Forty a year of a four-bladed model rotor, 156 mm across, black, that turns anticlockwise seen from above. Visitors flick it with a finger and sometimes catch a blade.

All heights are from its seat on the airframe, along the axis. A PTFE washer of 7 × 0.5 mm lies on the seat. A fixed brass bush of 2.94 mm stands on the axis; its flange, 5 mm wide, has its underside at 6.7, and a screw head of 3.8 mm reaches up to 9.5. A spinner is glued on top: its base, 12.6 mm across, sits at 6.2 and has a pocket of 8.4 mm, 4 deep. No glue may reach the bush.

The airframe under the blades lies 0.6 mm below the seat. The next rotor of the same size is 170 mm away.

A blade that is caught has to bend and spring back, which rules out brittle resin. Sintered PA12 does it, printed flat, and four blades with their hub come out as one piece.

The bore is reamed to 3 mm for 0.06 mm of running play. It guides over 5.4 mm, so a tip can rock by 0.06 / 5.4 × 78 = 0.9 mm, while the blades run more than 2 mm above the seat. Between washer and flange the hub has 0.5 mm of float, room for paint and for the print's scatter.

A raised ring on top, 8 mm outside and 5.8 inside, goes round the flange and screw head. The spinner is glued to its outside, so the ring keeps the glue from the bush.

The blades thin from 3.3 mm at the hub to 1 mm at the tip, with trailing edges of 0.8 mm. Their pitch rises from 8 degrees at the root to 15 at 17 mm from the axis, then falls to 7 at the tip.

The part in build123d (millimetres):

```python
"""Lift rotor ccw."""

import math
from build123d import *

LEAD = 0.3  # lead-in chamfers
CHINE = 15  # the more a section's nose droops, the sharper it is; at this droop it is a wedge
LIFT_BLADE = ((4, 6, 3.3, 8), (9, 6, 3.3, 12), (17, 9, 2.7, 15), (29, 13, 2.1, 13), (51, 11, 1.4, 10), (71, 7.5, 1.1, 8), (78, 4.5, 1, 7))
LIFT_BLADES = 4
BLADE_Z = 4.2
BLADE_EDGE = 0.8
NECK_D, NECK_TOP, HUB_D, HUB_TOP = 7, 2.3, 12.6, 6.2
SPIGOT_D, SPIGOT_BORE, SPIGOT_H = 8, 5.8, 3  # the spinner is bonded outside this wall, which keeps the glue from the bearing
HUB_BORE = 3
WASHER_T = 0.5
DOWN = Rot(180, 0, 0)


def spaced(rows, count, crowd=0):
    """Rows at even steps (closer toward the ends, by `crowd`), on curves that pass through the given ones and never overshoot them."""
    steps = [math.dist(a[:4], b[:4]) for a, b in zip(rows, rows[1:])]
    rates = [[(v - u) / h for u, v in zip(a, b)] for a, b, h in zip(rows, rows[1:], steps)]
    slopes = [rates[0], *([2 * p * q / (p + q) if p * q > 0 else 0 for p, q in zip(a, b)] for a, b in zip(rates, rates[1:])), rates[-1]]
    out = []
    for i in range(count):
        u = i / (count - 1)
        s, k = sum(steps) * (u - crowd * math.sin(math.tau * u) / math.tau), 0
        while k < len(steps) - 1 and s > steps[k]:
            s, k = s - steps[k], k + 1
        t, h = s / steps[k], steps[k]
        ends = zip(rows[k], rows[k + 1], slopes[k], slopes[k + 1])
        out.append([a + t * t * (3 - 2 * t) * (b - a) + t * (1 - t) * h * ((1 - t) * p - t * q) for a, b, p, q in ends])
    return out


def foil_section(nose, aft, up, chord, thick, edge, droop=0):
    """A NACA four-digit section with a blunt trailing edge."""
    points = []
    for k in range(-10, 11):
        s = (1 - math.cos(k * math.pi / 10)) / 2
        t = s ** (1 + 0.8 * droop / CHINE)
        half = 5 * (thick - edge / 3) * (0.2969 * t**0.5 - 0.126 * t - 0.3516 * t**2 + 0.2843 * t**3 - 0.1036 * t**4) + edge * t / 2
        points.append(nose + aft * (chord * s) + up * (math.copysign(half, k) - droop * max(1 - 2 * s, 0) ** 2))
    run = [math.sin(k * math.pi / 24) for k in range(-10, 11)]
    return Face(Wire([Edge.make_spline(points, parameters=run), Edge.make_line(points[-1], points[0])]))


def socket(d, depth, clear=0.5):
    """A blind hole down from z = 0, with its lead-in."""
    r = d / 2
    with BuildPart() as hole:
        with BuildSketch(Plane.XZ):
            Polygon((0, -depth), (r, -depth), (r, -LEAD), (r + LEAD, 0), (r + LEAD, clear), (0, clear), align=None)
        revolve(axis=Axis.Z)
    return hole.part


rows = LIFT_BLADE
blades = LIFT_BLADES
hand = 1

sections = []
for radius, chord, thick, pitch in spaced(rows, 18):
    aft = Vector(0, -hand, 0).rotate(Axis.X, hand * pitch)
    up = Vector(0, 0, 1).rotate(Axis.X, hand * pitch)
    sections.append(foil_section(Vector(radius, 0, BLADE_Z) - aft * (0.45 * chord), aft, up, chord, thick, BLADE_EDGE))
with BuildPart() as blade:
    loft(sections)
with BuildPart() as rotor:
    with BuildSketch(Plane.XZ):
        Polygon((0, WASHER_T), (NECK_D / 2, WASHER_T), (NECK_D / 2, NECK_TOP), (HUB_D / 2, NECK_TOP), (HUB_D / 2, HUB_TOP), (SPIGOT_D / 2, HUB_TOP),
                (SPIGOT_D / 2, HUB_TOP + SPIGOT_H - LEAD), (SPIGOT_D / 2 - LEAD, HUB_TOP + SPIGOT_H), (0, HUB_TOP + SPIGOT_H), align=None)
    revolve(axis=Axis.Z)
    with PolarLocations(0, blades):
        add(blade.part)
    with Locations(Pos(0, 0, WASHER_T) * DOWN):
        add(socket(HUB_BORE, HUB_TOP + SPIGOT_H), mode=Mode.SUBTRACT)
    with Locations((0, 0, HUB_TOP + SPIGOT_H)):
        add(socket(SPIGOT_BORE, SPIGOT_H), mode=Mode.SUBTRACT)

result = rotor.part
```
